Between a delivery robot's base and its cabinet runs a plastic band that hides circuit boards and two cameras. Design its front half. Datum: the floor under the drive axle's middle; x to the left, y forward, in mm.

- Each camera has three 10 mm lenses in a row, 25 apart. The middle ones are at x -48, z 352 and x 48, z 332. One camera looks 20 degrees up, the other 20 degrees down.
- A laser scanner below ends at z 236 and must see out under the band.
- The cabinet's covers start at z 387, and reach x ±235 and y 375. The band stays within them.
- A floor plate, 458 wide and reaching y 359, lies inside the band's top at z 383.
- Rails at both sides have M4 threads at y 40 and 175, z 368.
- Two lugs hang from the floor plate at x ±128, with their front faces at y 348. Each has a slot, 17 wide and 8.6 high, at z 368 to carry the band's nose.
- The rear half meets it at y 0.

Build rate: 100 a year, without costly moulds.

At this number I vacuum-form the band from ABS, with a 2.3 mm wall. It is a shallow tub, closed at the bottom and widening upward by 3 degrees, so it releases from its mould and passes round the floor plate with about 2 mm to spare.

It runs from z 238 to 386: 2 mm above the scanner and 1 mm below the cabinet's covers. The router opens the bottom but leaves a ledge, 16 mm wide at the sides and 39 mm at the nose. This stiffens the lower edge, which would otherwise be a bare cut wall. The outer edge there is rounded to 7 mm.

Six holes of 16 mm leave 3 mm round the lenses, for their tilt and for play in the shell. Four holes of 5.5 mm in the sides take the M4 screws. The nose has none, so the face stays clean. Instead, two ABS tongues, 16 x 8 mm and 23 mm long, are made separately and cemented inside it; they slide into the lugs' slots and carry it.

CAD program (CadQuery, mm):

```python
"""Front sensor band. Origin as in the brief, but y runs backward here: the nose lies toward -y."""

import math
import cadquery as cq

SIDES = (1, -1)
DRAFT = 3
LEAN = math.tan(math.radians(DRAFT))
BASE_T, BASE_EDGE = 2.3, 7  # wall as formed; radius of the lower outer edge
BAND_X, BAND_Y, BAND_R, BAND_Z0, BAND_Z1 = 226, 356, 48, 238, 386
SEAM = 1  # between the front and rear halves
LEDGE_X, LEDGE_Y = 210, 317  # inner edge of the ledges at the scanner slot
CAMERAS = ((-48, 352), (48, 332))
LENS_PITCH = 25
LENS_HOLE = 16
SHELL_SCREWS = (40, 175)
BAND_SCREW_Z = 368

CLEAR = {3: 3.4, 4: 4.5, 5: 5.5, 6: 6.6, 8: 9}


def band_body(inset=0, past=0):
    """A drafted body with a rounded edge at its closed end, less inset."""
    sections = []
    for z in (BAND_Z0 + inset, BAND_Z1 + past):
        grow = (z - BAND_Z0) * LEAN - inset
        section = (
            cq.Sketch()
            .rect(2 * (BAND_X + grow), 2 * (BAND_Y + grow))
            .vertices()
            .fillet(BAND_R + grow)
        )
        sections.append(section.moved(cq.Location((0, 0, z))))
    return (
        cq.Workplane("XY")
        .placeSketch(*sections)
        .loft(ruled=True)
        .faces("<Z")
        .edges()
        .fillet(BASE_EDGE - inset)
    )


def shell_screw(side, y):
    """Hole of a screw on the band's sloping sides."""
    x = BAND_X + (BAND_SCREW_Z - BAND_Z0) * LEAN
    seat = cq.Plane(
        origin=(side * x, -y, BAND_SCREW_Z), xDir=(0, 1, 0), normal=(side, 0, -LEAN)
    )
    return cq.Workplane(seat).circle(CLEAR[5] / 2).extrude(5, both=True)


CAMERA_EYES = [(x + k * LENS_PITCH, z) for x, z in CAMERAS for k in (-1, 0, 1)]

rear = cq.Workplane("XY", origin=(0, -SEAM / 2, BAND_Z0 - 10)).box(
    2 * BAND_Y, 2 * BAND_Y, BAND_Z1 - BAND_Z0 + 20, centered=(True, False, False)
)
ledge_opening = (
    cq.Workplane("XY", origin=(0, 0, BAND_Z0))
    .box(2 * LEDGE_X, 2 * LEDGE_Y, 10)
    .edges("|Z")
    .fillet(20)
)
eyes = (
    cq.Workplane("XZ", origin=(0, -LEDGE_Y, 0))
    .pushPoints(CAMERA_EYES)
    .circle(LENS_HOLE / 2)
    .extrude(60)
)

band = band_body().cut(band_body(BASE_T, 1)).cut(rear).cut(ledge_opening)
for side in SIDES:
    for y in SHELL_SCREWS:
        band = band.cut(shell_screw(side, y))

result = band.cut(eyes)
```
